A vacuum gripper has 99 loose valve balls in its floor, kept in by a thin film. This part bonds the film to the floor for good.
- Film: 599.5 x 120 x 0.3 mm. It lies in a recess 121 mm wide and 0.5 mm deep, and must end flush.
- Balls: 6 mm, in 6.6 mm bores. They must never touch adhesive.
- Bores, from the middle of the floor: three rows of 33 at 18 mm pitch, at -41, 0 and +41 mm across, shifted 0, +6 and -6 mm along.
- Both parts are laid over two 4 mm pins at ±270 mm along and +20.5 mm across.
- A foam pad stuck over the film is peeled off now and then at 0.3 N/mm; the film must stay.
- 300 a year.

Film and recess leave 0.2 mm, so this is a double-sided tape: a PET carrier with permanent acrylic adhesive on both faces. It holds at about 1.5 N/mm, five times the pad's peel.

The outline is the film's, 599.5 x 120 mm, so no edge of the film is left loose.

Each bore gets a plain 8 mm hole. That keeps the adhesive 0.7 mm clear of the bore's edge all round and still leaves 10 mm of tape between neighbours in a row. Round holes are enough here, since the ball rests on the film and not on the tape.

Two 4 mm holes fit the pins, which line up all 99 holes in one movement, if the tape is the right way up. Turned over end for end it fits the pins too, but then the holes of the two shifted rows lie 6 mm off their bores, with adhesive under 66 balls. So the liner on the floor's side is printed "FLOOR", and the tape is laid on the film with that side up.

A steel-rule die cuts outline and holes together, with the tape between its liners, so it stays flat and clean until it is laid.

The model, in CadQuery:

```python
"""Film tape, centred on the middle of the floor. Its top sticks to the floor, its underside to the film."""

import cadquery as cq

LENGTH = 640
CAP_T = 20
BODY_L = LENGTH - 2 * CAP_T
RIB_PITCH = 20.5
CELL_PITCH = 18
CELLS_IN_ROW = 33
ROWS = [(-2 * RIB_PITCH, 0), (0, 6), (2 * RIB_PITCH, -6)]  # across, and the shift along the bar
CELLS = [(shift + CELL_PITCH * (i - CELLS_IN_ROW // 2), y) for y, shift in ROWS for i in range(CELLS_IN_ROW)]
FILM_W = 120
FILM_PLAY = 0.5
TAPE_T, TAPE_HOLE = 0.2, 8  # the film's adhesive keeps 0.7 clear of the bores
PILOT_D = 4
PILOTS = [(side * 270, RIB_PITCH) for side in (-1, 1)]

result = (
    cq.Workplane("XY")
    .rect(BODY_L - FILM_PLAY, FILM_W)
    .pushPoints(CELLS)
    .circle(TAPE_HOLE / 2)
    .pushPoints(PILOTS)
    .circle(PILOT_D / 2)
    .extrude(TAPE_T)
)
```
